The idle end of a robot vacuum's brush roller needs a standing support that the owner can lift out with the roller to clear hair. Distances are from the roller's end face and its axis. A ball bearing, 4 mm bore, 9 outside and 4 wide, sits in the roller 1.2 mm behind the end face, behind a 7 mm hole that is 7 mm deep in all. Outside is a channel 12.3 mm wide, open below, with its roof 6 mm above the axis and flanks that end level with the axis; a removable guard closes the way out 6 mm below the axis and leaves 3.0 mm of length beyond the end face. The roller turns at 1,200 rpm, and a jam at this end loads the bearing with about 6 N. One per robot, 200,000 a year.

The support must not turn, yet has to drop out freely. A square plate, 12 × 12 mm, does both: the channel's flanks hold it with 0.3 mm of play, and no screw or key is needed. It is 2.6 mm thick, which leaves 0.3 mm to the turning roller.

A stub carries the bearing. It starts 5.4 mm thick, so that it passes the 7 mm hole and bears on the inner ring alone, then steps down to 4.04 mm for a light press fit in the 4 mm bore. Under 6 N, 2 mm from the step, it sees 12 N mm, about 2 MPa.

Acetal moulds accurately and slides in the channel. A 1.8 mm hole up the middle leaves walls of 1.1 to 1.8 mm, so the stub stays round as it shrinks. The stub lies wholly in one mould half, and no parting line crosses the bearing's seat.

The part in build123d (millimetres):

```python
"""Roller cap. Square, so that it stands still in its channel; its stub carries the idle bearing.
z runs along the roller's axis, into the roller; z = 0 is the plate's outer face, 2.9 mm outside the roller's end face."""

from build123d import *

ADD = Mode.ADD
CUT = Mode.SUBTRACT
DRAFT = 0.6  # degrees
CAP_W, CAP_T, IDLE_LIP = 12, 2.6, 1.2


def disc(d, at=(0, 0)):
    return Face(Wire.make_circle(d / 2, Plane((at[0], at[1], 0), x_dir=(0, 1, 0), z_dir=(0, 0, 1))))


def outline(points, r=0):
    """A polygon whose corners (x, y) have the radius r, and (x, y, radius) their own."""
    if sum(a[0] * b[1] - a[1] * b[0] for a, b in zip(points, [*points[1:], points[0]])) < 0:
        points = points[::-1]
    face = Face(Wire.make_polygon([(p[0], p[1], 0) for p in points]))
    for p in points:
        if radius := p[2] if len(p) > 2 else r:
            face = face.fillet_2d(radius, [face.vertices().sort_by_distance((p[0], p[1], 0))[0]])
    return face


def rect(xs, ys, r=0):
    return outline([(xs[0], ys[0]), (xs[1], ys[0]), (xs[1], ys[1]), (xs[0], ys[1])], r)


def span(middle, size):
    return middle - size / 2, middle + size / 2


def prism(face, z0, z1, draft=DRAFT, on=Plane.XY):
    """The face, set at z0 and drawn to z1; it narrows on the way by the draft."""
    way = Vector(0, 0, z1 - z0)
    solid = Solid.extrude(face.moved(Location((0, 0, z0))), way)
    if draft:
        walls = [f for f in solid.faces() if abs(f.normal_at().Z) < 0.5]
        solid = solid.draft(walls, Plane((0, 0, z0), z_dir=way), draft)
    return solid.moved(on.location)


def pad(faces, z0, z1, mode=ADD, draft=DRAFT, on=Plane.XY):
    """A drafted extrusion of one face or several: a pad, or with CUT a pocket whose mouth is at z0."""
    add([prism(f, z0, z1, draft, on) for f in (faces if isinstance(faces, list) else [faces])], mode=mode)


def turned(profile, mode=ADD, at=((0, 0),), on=Plane.XY):
    """A profile of (r, z) revolved about upright axes."""
    solid = Solid.revolve(outline(profile).moved(Plane.YZ.location), 360, Axis.Z)
    add([solid.moved(on.location * Location((p[0], p[1], 0))) for p in at], mode=mode)


with BuildPart() as cap:
    pad(rect(span(0, CAP_W), span(0, CAP_W), 1), 0, CAP_T, draft=0)
    shoulder = CAP_T + 0.3 + IDLE_LIP
    turned([(0, CAP_T), (2.7, CAP_T), (2.7, shoulder), (2.02, shoulder), (2.02, shoulder + 4), (1.6, shoulder + 4.5), (0, shoulder + 4.5)])
    pad(disc(1.8), 0, shoulder + 3, CUT)

result = cap.part
```
